Small load wheels under a pallet truck wear out and are changed on site. Design the fixed axle for one wheel.

- The wheel runs on two ball bearings, bore 20 and 14 wide, whose centres are 30.5 either side of the wheel's middle. Wheel and side washers make a stack 79 long.
- Two side plates, each 8 thick with a reamed hole of 16, carry the axle's ends.
- Fixed cheeks stand 48 either side of the middle, just outside the plates.
- Worst load: 4.2 kN on the wheel.
- A fitter must be able to change the wheel without a press.
- Indoors; the floor is dry except after cleaning.
- Quantity: 240 a year, four to a truck.

Each end carries 2.1 kN. From the middle of a plate to the middle of a bearing is 13.2 mm, so the 20 mm shaft bends with 28 N m, or 35 MPa. Plain C45 is ample, turned from bar and zinc plated against damp.

The shaft steps down to 16 at each end. The shoulders are 79.4 apart, which keeps the plates off the wheel's stack with 0.4 of play. The two ends differ by purpose. One is 0.03 over size and is pressed into its plate up to the shoulder, so the axle cannot turn. The other is 0.03 under size, so the second plate slides off by hand, and bearings and wheel follow over a shaft 0.02 under 20.

Each end stops 0.5 inside its plate's outer face, at 47.2 from the middle. The fixed cheeks then keep the axle in place, and no nut or clip is needed. Chamfers of 0.5 lead the parts on.

The model, in CadQuery:

```python
"""Load axle. Pressed into one bogie plate up to its shoulder; bearings and the other plate slide on, so a wheel is changed by hand."""

import cadquery as cq

LOAD_W = 75
BOGIE_T = 8
AXLE_D = 20
SHIM_T = 2
AXLE_END_D = 16
AXLE_SHOULDER = LOAD_W / 2 + SHIM_T + 0.2
PRESS_FIT = 0.03

r, tight, free, end = AXLE_D / 2 - 0.01, (AXLE_END_D + PRESS_FIT) / 2, (AXLE_END_D - PRESS_FIT) / 2, AXLE_SHOULDER + BOGIE_T - 0.5
axle = (
    cq.Workplane("XZ")
    .polyline([
        (0, -end), (tight - 0.5, -end), (tight, 0.5 - end), (tight, -AXLE_SHOULDER),
        (r, -AXLE_SHOULDER), (r, AXLE_SHOULDER - 0.5), (r - 0.5, AXLE_SHOULDER),
        (free, AXLE_SHOULDER), (free, end - 0.5), (free - 0.5, end), (0, end),
    ])
    .close()
    .revolve(360, (0, 0, 0), (0, 1, 0))
)

result = axle
```
